In an air gripper, two of these links join a central slide to two jaws and turn its push into grip. The slide's 5 mm pin moves along the centreline. Each jaw pivots 7 mm beside that line and carries a 5 mm pin which, with the jaw parallel, stands 6.5 mm outside and 12 mm behind the pivot; the jaw swings from 1.5° past parallel to 15° open. The slide's cylinder has 6.35 mm of stroke, of which 0.3 mm must stay unused at each end, and grip at parallel should be as high as that allows. Both links share an 8 mm slot in the slide, side by side, and each enters a 4.2 mm fork in its jaw; slot and fork end 4.5 mm from their pins. The pair takes up to 334 N from the slide, in both directions, in grease. 400 a year are needed.

Length is the main choice. Between centres of 15 mm the slide would need 6.6 mm of stroke, which is too much. At 15.5 mm it would need 6.1 mm, which leaves only 0.1 mm at each end. At 16 mm it needs 5.7 mm and leaves the 0.3 mm. A longer link would stand steeper and give less grip, so 16 mm it is.

At 1.5° past parallel the link lies flattest and carries 334 / 2 × 16 / 8.08 = 331 N. A thickness of 3.8 mm lets two links lie in the 8 mm slot with 0.4 mm to spare. The eye pressure is then 331 / (5 × 3.8) = 17 MPa. End radii of 4 mm clear the slot's floor by 0.5 mm and leave about 1.5 mm of steel round each eye, which sees some 29 MPa when the slide pulls.

The outline is laser cut from O1 plate, which needs no tooling. The eyes are drilled, and after hardening they are ground to 5.03 mm, along with both faces.

The model, in build123d:

```python
"""Toggle link."""

from build123d import *

PIN_D = 5
PLAY = 0.03  # running and slip fits
LEAD, DEBURR = 0.3, 0.15  # lead-in chamfers; broken mouths where a face must stay wide
LINK_L = 16
LINK_T = 3.8
LINK_R = 4


def chamfered_hole(d, top, bottom, lead=LEAD):
    """A through hole about z with a lead-in at both mouths, as a cutter."""
    r = d / 2
    with BuildPart(mode=Mode.PRIVATE) as hole:
        with BuildSketch(Plane.XZ):
            Polygon((0, bottom), (r + lead, bottom), (r, bottom + lead), (r, top - lead), (r + lead, top), (0, top), align=None)
        revolve(axis=Axis.Z)
    return hole.part


def link_sketch():
    with BuildSketch() as link:
        SlotCenterPoint((LINK_L / 2, 0), (LINK_L, 0), 2 * LINK_R)
    return link.sketch


with BuildPart() as link:
    extrude(link_sketch(), LINK_T, dir=(0, 0, 1))
    for x in (0, LINK_L):
        add(Pos(x, 0) * chamfered_hole(PIN_D + PLAY, LINK_T, 0, DEBURR), mode=Mode.SUBTRACT)

result = link.part
```
